The middle of a low towing vehicle needs a floor and side walls around its battery and electronics. Datum: centre of the floor's underside; x across, y along, z up.

- Welds between two cross walls 424 mm apart, and to rails whose inner faces are at x ±262, z 125 to 145.
- A flat deck lies at z 145 and must not rest on this part.
- Battery strap: four M5 screws at x ±170, y ±12, driven from above.
- Two electronics trays on M4 rubber mounts, screwed from below at (-244, -192), (-94, -137), (-220, -15), (-220, 193), and at the same points with both signs reversed.
- A 22 mm panel device in each side at y 153, z 98; M4 cable hoops at y ±69, z 108.
- A 6 mm hexagon key must reach motors at z 94: y -104 on the right, y 104 on the left.
- The electronics need air, and fingers must stay out.
- 100 a year.

Floor and two walls can be one sheet, so this is a U in 3 mm S235: laser-cut, bent twice and welded in. Three separate plates would need two long seams and would pull out of square. It is 524 mm wide outside, to meet the rails. The walls end at z 143, which keeps their edges 2 mm below the deck.

An M5 thread would find under four turns in 3 mm, so the strap's holes are 6.4 mm for press-in nuts. The tray mounts need only 4.5 mm clearance holes.

Each wall has two groups of five upright slots, 6 × 44 mm: narrow enough to stop a finger, with about 5,100 mm² of opening in the two walls together. Slots, device holes and hoop holes are the same in both walls. Only the 10 mm key ports differ, since the two motors point to opposite sides.

The part in CadQuery (millimetres):

```python
"""Tub."""

import cadquery as cq

CLEARANCE = {3: 3.4, 4: 4.5, 5: 5.5, 6: 6.6, 8: 9}
CLINCH = {4: (5.4, 7.9), 5: (6.4, 8.7)}  # hole, body
PANEL_HOLE = 22.3  # IEC 60947-5-1
FLOOR_Z, TOP_Z = 20, 165
BODY_X = 262
BAY_Y, BAY_L = 367, 424  # middle and length of the bay between the bulkheads
TUB_T = 3
TUB_TOP = TOP_Z - 2
VENT, VENT_PITCH, VENTS, VENT_Y, VENT_Z = (6, 44), 14, 5, 147, 68
WALL_SOCKET_Y, WALL_SOCKET_Z = 520, 118  # charge socket on the left, antenna on the right
HOOP_Y = (298, 436)
HOOP_Z = 128
PIN_SPACING = 360
STROKE = 60
PIN_Z = 92
PIN_FLANGE_T = 3
SHOE_T = 10
SHOE_Z = PIN_Z + PIN_FLANGE_T
GUIDE_Z = SHOE_Z + SHOE_T
GUIDE_FRONT = 46
BRACKET_T = 5
ROLLER_D = 16
CRANK_R = STROKE / 2
CRANK_Z = GUIDE_Z + ROLLER_D / 2 - CRANK_R
WORM_BOX = (100, 76, 50)
WORM_OFFSET = 31
HAND_PORT = 10
HAND_PORT_Y, HAND_PORT_Z = PIN_SPACING / 2 - GUIDE_FRONT - BRACKET_T - WORM_BOX[2] / 2, CRANK_Z + WORM_OFFSET
STRAP_SCREWS = (340, 24)
TRAY_MOUNTS = [(-244, -192), (-94, -137), (-220, -15), (-220, 193)]

height = TUB_TOP - FLOOR_Z
inside = (
    cq.Workplane("XY", origin=(0, 0, TUB_T))
    .box(2 * (BODY_X - TUB_T), BAY_L, height - TUB_T, centered=(True, True, False))
    .edges("|Y and <Z")
    .fillet(TUB_T)
)
tub = (
    cq.Workplane("XY")
    .box(2 * BODY_X, BAY_L, height, centered=(True, True, False))
    .edges("|Y and <Z")
    .fillet(2 * TUB_T)
    .cut(inside)
)

tray_holes = (
    cq.Workplane("XY")
    .pushPoints([(side * x, side * y) for x, y in TRAY_MOUNTS for side in (-1, 1)])
    .circle(CLEARANCE[4] / 2)
    .extrude(TUB_T)
)
strap_holes = (
    cq.Workplane("XY")
    .rect(*STRAP_SCREWS, forConstruction=True)
    .vertices()
    .circle(CLINCH[5][0] / 2)
    .extrude(TUB_T)
)
tub = tub.cut(tray_holes).cut(strap_holes)

# both walls are pierced alike
vents = (
    cq.Workplane("YZ")
    .pushPoints([
        (side * VENT_Y + (i - (VENTS - 1) / 2) * VENT_PITCH, VENT_Z - FLOOR_Z)
        for side in (-1, 1)
        for i in range(VENTS)
    ])
    .slot2D(VENT[1], VENT[0], 90)
    .extrude(BODY_X, both=True)
)
sockets = (
    cq.Workplane("YZ")
    .center(WALL_SOCKET_Y - BAY_Y, WALL_SOCKET_Z - FLOOR_Z)
    .circle(PANEL_HOLE / 2)
    .extrude(BODY_X, both=True)
)
hoop_holes = (
    cq.Workplane("YZ")
    .pushPoints([(y - BAY_Y, HOOP_Z - FLOOR_Z) for y in HOOP_Y])
    .circle(CLEARANCE[4] / 2)
    .extrude(BODY_X, both=True)
)
tub = tub.cut(vents).cut(sockets).cut(hoop_holes)

for side in (-1, 1):
    hand_port = (
        cq.Workplane("YZ")
        .center(-side * HAND_PORT_Y, HAND_PORT_Z - FLOOR_Z)
        .circle(HAND_PORT / 2)
        .extrude(side * BODY_X)
    )
    tub = tub.cut(hand_port)

result = tub
```
